All the spray equipment of a washing drone hangs on one deck, so that it comes off in one piece. I need that deck, 40 a year.

Datum: aircraft centre, x right, y forward, mm.

- Four posts to the aircraft, M4: (±77.5, ±40)
- Pump on rubber mounts under the deck, M4: (-48, -96), (-48, -28), (76, -96), (76, -28)
- Hose bracket below, M4: (±31, 39)
- Lance block above, M4: (-18, 39) and (-18, 63); its foot is 14 mm wide and flat to y = 73, where the block drops below the deck's top
- Electronics box above, 2.9 mm screws: (±15, 0)

Left of x = -68 the pump has a flange. Its top lug, at y = -62, rises to 0.5 mm under the deck's level, and the pump shakes.

The equipment weighs about 2 kg. The hose pulls down with 30 N at the centre, and ten times that if it snags. Weight matters, and everything gets wet.

Every neighbour bolts on flat, so a flat plate does the job. I cut it by laser from 2.5 mm 7075-T6 and anodise it. All holes are plain clearance holes, and the threads stay in the neighbours.

The hose sets the strength. Take the worst case, with the front strip carrying all 30 N between the front posts. At the side window 15 N × 31.5 mm bend a strip 27 mm wide: 472 N·mm / 28 mm³ = 17 MPa. The hose's 39 mm offset adds 585 N·mm of twist, 11 MPa of shear. A tenfold snag gives about 250 MPa together, half the yield strength.

That leaves material to remove, so four windows open the areas between the bolt lines. A tongue under the lance block ends at y = 70.

At the left rear the plate stops at x = -58. It would otherwise lie over the pump's lug with only 0.5 mm for the pump to shake in.

The model, in build123d:

```python
"""Payload deck."""

from build123d import *

M4_CLEAR = 4.5
SHEET_HOLE = 3.4
RAIL_X = 77.5
POST_Y = 40
DECK_T = 2.5
BOX_FEET = [(-15, 0), (15, 0)]
INLET_BOLT_Y = 39
INLET_BOLTS = [(x, INLET_BOLT_Y) for x in (-31, 31)]
PUMP_Y = -62
ISOLATORS = [(x, PUMP_Y + y) for x in (-48, 76) for y in (-34, 34)]
LANCE_Y = 84
HUB_W = 22
BLOCK_T, BLOCK_HOLES, BLOCK_FOOT = 14, (INLET_BOLT_Y - LANCE_Y, -21), (-52, -15)  # the lance block's foot reaches over the hose bracket, with the deck between them
POSTS = [(x, y) for x in (RAIL_X, -RAIL_X) for y in (-POST_Y, POST_Y)]
BLOCK_X = -HUB_W / 2 - BLOCK_T / 2
BLOCK_SCREWS = [(BLOCK_X, LANCE_Y + y) for y in BLOCK_HOLES]
DECK_M4, DECK_M3 = POSTS + ISOLATORS + INLET_BOLTS + BLOCK_SCREWS, BOX_FEET

side, front, back, tongue = RAIL_X + 8.5, POST_Y + 9, PUMP_Y - 43, LANCE_Y + BLOCK_FOOT[1] + 1
with BuildPart() as deck:
    with BuildSketch() as plan:
        Polygon((side, back), (side, front), (BLOCK_X + 10, front), (BLOCK_X + 10, tongue), (BLOCK_X - 10, tongue), (BLOCK_X - 22, front),
                (-side, front), (-side, -front), (-58, -front - 6), (-58, back), align=None)
        fillet(plan.vertices(), 4)
        for x, y, width, length in ((14, -68, 104, 52), (0, -21, 60, 24), (-58, 2, 26, 40), (59, 2, 26, 40)):
            with Locations((x, y)):
                RectangleRounded(width, length, 6, mode=Mode.SUBTRACT)
        for places, d in ((DECK_M4, M4_CLEAR), (DECK_M3, SHEET_HOLE)):
            with Locations(*places):
                Circle(d / 2, mode=Mode.SUBTRACT)
    extrude(amount=DECK_T)

result = deck.part
```
